- Large wheel of a robot's first tool-turning stage: 3.33:1 from an 18-tooth 3GT pinion, belt 10 mm wide. It also drives a holding brake.
- Heights are from the lower edge of the belt's track; the shaft is vertical.
- Shaft: Ø7.99 from −17.5 to 23, with a 2 × 2 × 20 key centred at 0.5, its top 4.8 mm from the axis.
- Brake: body from −18.5 to −3.5 with a Ø19 bore. Its disc, at −16.5 to −13.5, has a 12 mm square hole with 1 mm corners.
- A separate flange ring, bore 46 and 1 mm thick, supports the belt from below.
- Torque ±3 N·m at peak, reversing many times a minute, without play.
- 600 a year.

Reversing torque would hammer a key that has play, so a clamp carries it and the key only backs it up. The Ø28 hub above the teeth is slit 2.5 mm wide. A 1 mm cross slit frees one jaw, and an M4 draws it in 9 mm from the axis. I estimate 4.6 N·m of grip, to be tested. The key alone would bear 750 N on 0.8 × 18 mm, or 52 MPa.

The ratio asks for 60 teeth, Ø56.5 over the tips, on a track 11 mm wide. The wheel is turned from toothed 6061 bar. Below the teeth a Ø46 step takes the flange ring, and its edge is rolled over it.

The tail is a 12 mm square, 15 long, that passes through the brake's bore to the disc. A corner of it lies over the keyway, which leaves about 1.8 mm of metal at the thinnest place; a flat would leave 1 mm.

CAD program (build123d, mm):

```python
"""Roll wheel. Its slit hub is clamped on the shaft and carries the reversing torque without play; the key clocks it and backs the clamp."""

from collections import namedtuple
from math import acos, atan2, cos, pi, radians, sin, sqrt, tan
from build123d import *

FIT = 0.04
LEAD_IN = 0.5
CLEAR = {3: 3.4, 4: 4.5, 5: 5.5, 6: 6.6, 8: 9, 12: 13.5}
HEAD = {3: 5.5, 4: 7, 5: 8.5, 6: 10, 8: 13, 12: 18}
COUNTERBORE = {size: head + 0.6 for size, head in HEAD.items()}
Servo = namedtuple("Servo", "side flange body encoder pilot nose pcd screw shaft reach")
SERVO_100 = Servo(40, 5, 50, 18, 30, 2.5, 46, 4, 8, 25)  # a servo's sizes, of which only the shaft's 8 mm is used here, for the wheel's bore
BELT_PITCH = 3
PITCH_LINE = 0.38
ROOT_R, FLANK_R, FLANK_OFFSET, CREST_R = 0.88, 1.55, 0.61, 0.25  # the round 3GT groove, 0.03 larger than the belt's tooth
WHEEL_TEETH = 60
NARROW = 11
RIM_T = 1
LARGE_HUB = 20
STAKE = 1
FLANGE_SEAT = 46
CLAMP_D, CLAMP_H, CLAMP_AT, CLAMP_SEAT, CLAMP_SLIT, CROSS_SLIT = 28, 12, (9, 18), 6, 2.5, (12, 13)  # the roll wheel's clamp hub
SHAFT_KEY = 2
SHAFT_KEYWAY_TOP = 5


def pitch_r(teeth):
    return teeth * BELT_PITCH / 2 / pi


def tip_r(teeth):
    return round(pitch_r(teeth) - PITCH_LINE, 2)


BRAKE_SQUARE = 12
WHEEL_SQUARE_H = 15
WHEEL_TAIL = 17.5


def outline(points, plane=Plane.XY):
    """A face through corners (u, v) or (u, v, radius)."""
    corners = [Vector(p[0], p[1]) for p in points]
    marks = []
    for k, p in enumerate(points):
        here, radius = corners[k], p[2] if len(p) > 2 else 0
        if radius <= 0:
            marks.append((here, None, here))
            continue
        a, b = (corners[k - 1] - here).normalized(), (corners[(k + 1) % len(points)] - here).normalized()
        half = radians(a.get_angle(b)) / 2
        marks.append((here + a * (radius / tan(half)), here + (a + b).normalized() * (radius / sin(half) - radius), here + b * (radius / tan(half))))
    edges = []
    for k, (start, middle, end) in enumerate(marks):
        if middle is not None:
            edges.append(Edge.make_three_point_arc(start, middle, end))
        edges.append(Edge.make_line(end, marks[(k + 1) % len(marks)][0]))
    return plane * Face(Wire(edges))


def oblong(x0, x1, half, radius=0):
    return [(x0, -half, radius), (x1, -half, radius), (x1, half, radius), (x0, half, radius)]


def broken(points, *corners, by=LEAD_IN):
    """A half section with a chamfer at each of those corners."""
    section = []
    for k, p in enumerate(points):
        if k in corners:
            here = Vector(p)
            ends = [here + (Vector(q[:2]) - here).normalized() * by for q in (points[k - 1], points[(k + 1) % len(points)])]
            section += [(e.X, e.Y) for e in ends]
        else:
            section.append(p)
    return section


def pilot(d):
    return (d - FIT) / 2


def turned(points, mode=Mode.ADD):
    """Revolves a half section (radius, z) about Z."""
    return revolve(outline(points, Plane.XZ), Axis.Z, mode=mode)


def prism(points, z0, z1, mode=Mode.ADD, plane=Plane.XY):
    return extrude(outline(points, plane.offset(z0)), z1 - z0, dir=plane.z_dir, mode=mode)


def sink(section, spots, plane):
    """Cuts a round hole of that half section (radius, depth) at each spot of a plane."""
    tool = Solid.revolve(outline([(r, -depth, *radius) for r, depth, *radius in [(0, 0), *section]], Plane.XZ), 360, Axis.Z)
    add([plane.location * Pos(*spot) * tool for spot in spots], mode=Mode.SUBTRACT)


def through(spots, d, plane, depth):
    sink([(d / 2, 0), (d / 2, depth), (0, depth)], spots, plane)


def counterbored(spots, size, plane, sunk, depth):
    r = COUNTERBORE[size] / 2
    sink([(r, 0), (r, sunk), (CLEAR[size] / 2, sunk), (CLEAR[size] / 2, depth), (0, depth)], spots, plane)


def top(z):
    return Plane.XY.offset(z)


def flipped(spots):
    return [(x, -y) for x, y in spots]


def swung(points, angle):
    """The same corners, turned about the origin."""
    c, s = cos(radians(angle)), sin(radians(angle))
    return [(x * c - y * s, x * s + y * c, *radius) for x, y, *radius in points]


def clamp_face(screw, y):
    """Square to the screw of a slit clamp, which lies along Y at (x, z)."""
    return Plane((screw[0], y, screw[1]), x_dir=(1, 0, 0), z_dir=(0, -1, 0))


def clamp_holes(screw, d, head):
    """An M4 across the slit: its head bears so far before the middle, its thread lies behind it."""
    counterbored(CENTRE, 4, clamp_face(screw, -d / 2), d / 2 - head, d / 2)
    through(CENTRE, 4, clamp_face(screw, 0), d / 2)


CENTRE = [(0, 0)]


def window(size, x, y, radius):
    return [(u + x, v + y, r) for u, v, r in oblong(-size[0] / 2, size[0] / 2, size[1] / 2, radius)]


def tooth_arcs(teeth):
    """A pulley's outline as arcs through three points: crest round, flank, root, flank, crest round and land for each tooth."""
    r, span = tip_r(teeth), FLANK_R + CREST_R
    flank = Vector(sqrt(r * r - (span - FLANK_OFFSET) ** 2), -FLANK_OFFSET)
    root = Vector(flank.X - sqrt((FLANK_R - ROOT_R) ** 2 - FLANK_OFFSET ** 2), 0)
    angle = atan2(flank.Y, flank.X) + acos((flank.length ** 2 + (r - CREST_R) ** 2 - span ** 2) / (2 * flank.length * (r - CREST_R)))
    crest = Vector(cos(angle), sin(angle)) * (r - CREST_R)
    low, high, land = flank + (root - flank).normalized() * FLANK_R, flank + (crest - flank).normalized() * FLANK_R, crest.normalized() * r
    between = lambda centre, a, b: centre + ((a + b) / 2 - centre).normalized() * (a - centre).length
    half = [(p.X, p.Y) for p in (low, between(flank, low, high), high, between(crest, high, land), land)]
    tooth = flipped(half[::-1]) + [(root.X - ROOT_R, 0)] + half + swung([(r, 0)], 180 / teeth)
    points = [p for k in range(teeth) for p in swung(tooth, 360 * (k + 0.5) / teeth)]
    return [(points[k], points[k + 1], points[(k + 2) % len(points)]) for k in range(0, len(points), 2)]


def cut_teeth(teeth, width):
    with BuildSketch() as grooves:
        Circle(tip_r(teeth) + 2)
        add(Face(Wire([Edge.make_three_point_arc(*arc) for arc in tooth_arcs(teeth)])), mode=Mode.SUBTRACT)
    extrude(grooves.sketch, width, dir=(0, 0, 1), mode=Mode.SUBTRACT)


def stake(hub, z, way):
    """The bead that is rolled over a flange's face at z, and the groove that it comes from."""
    r, bead = pilot(hub), z + way * 0.4
    turned([(r - 0.2, z), (r + 0.3, z), (r + 0.3, bead), (r - 0.2, bead)])
    turned([(r - 0.2, bead), (r + 1, bead), (r + 1, z + way * STAKE), (r - 0.2, z + way * STAKE)], Mode.SUBTRACT)


FLANGE_TAIL = RIM_T + STAKE
WHEEL_HIGH = NARROW + CLAMP_H
SQUARE = oblong(-BRAKE_SQUARE / 2, BRAKE_SQUARE / 2, BRAKE_SQUARE / 2, 1)
WHEEL_SQUARE = swung(SQUARE, 45)  # a corner lies over the keyway


def roll_wheel_blank(stock=0.0):
    """Teeth from z = 0, the clamp hub above them, the flange's seat and a tail below."""
    bore, tail, step, tip, hub = SERVO_100.shaft / 2, LARGE_HUB / 2, pilot(FLANGE_SEAT), tip_r(WHEEL_TEETH) + stock, CLAMP_D / 2
    return broken([(bore, -WHEEL_TAIL), (tail, -WHEEL_TAIL), (tail, -FLANGE_TAIL), (step, -FLANGE_TAIL), (step, 0), (tip, 0), (tip, NARROW), (hub, NARROW), (hub, WHEEL_HIGH), (bore, WHEEL_HIGH)], 8, 9, by=0.3)


def brake_square(corners, z, high):
    """The square that drives a brake's disc."""
    with BuildSketch(top(z)) as waste:
        Circle(LARGE_HUB)
        add(outline(corners), mode=Mode.SUBTRACT)
    extrude(waste.sketch, high, mode=Mode.SUBTRACT)


staked = True

with BuildPart() as part:
    turned(roll_wheel_blank(1))
    cut_teeth(WHEEL_TEETH, NARROW)
    prism(oblong(0, SHAFT_KEYWAY_TOP, SHAFT_KEY / 2), -WHEEL_TAIL, WHEEL_HIGH, Mode.SUBTRACT)
    brake_square(WHEEL_SQUARE, -WHEEL_TAIL, WHEEL_SQUARE_H)
    clamp_holes(CLAMP_AT, CLAMP_D, CLAMP_SEAT)
    prism(oblong(0, CLAMP_D, CLAMP_SLIT / 2), CROSS_SLIT[0], WHEEL_HIGH, Mode.SUBTRACT)
    prism(window((2 * CLAMP_D, CLAMP_D), 0, -CLAMP_D / 2, 0), *CROSS_SLIT, Mode.SUBTRACT)
    if staked:
        stake(FLANGE_SEAT, -RIM_T, -1)

result = part.part
```
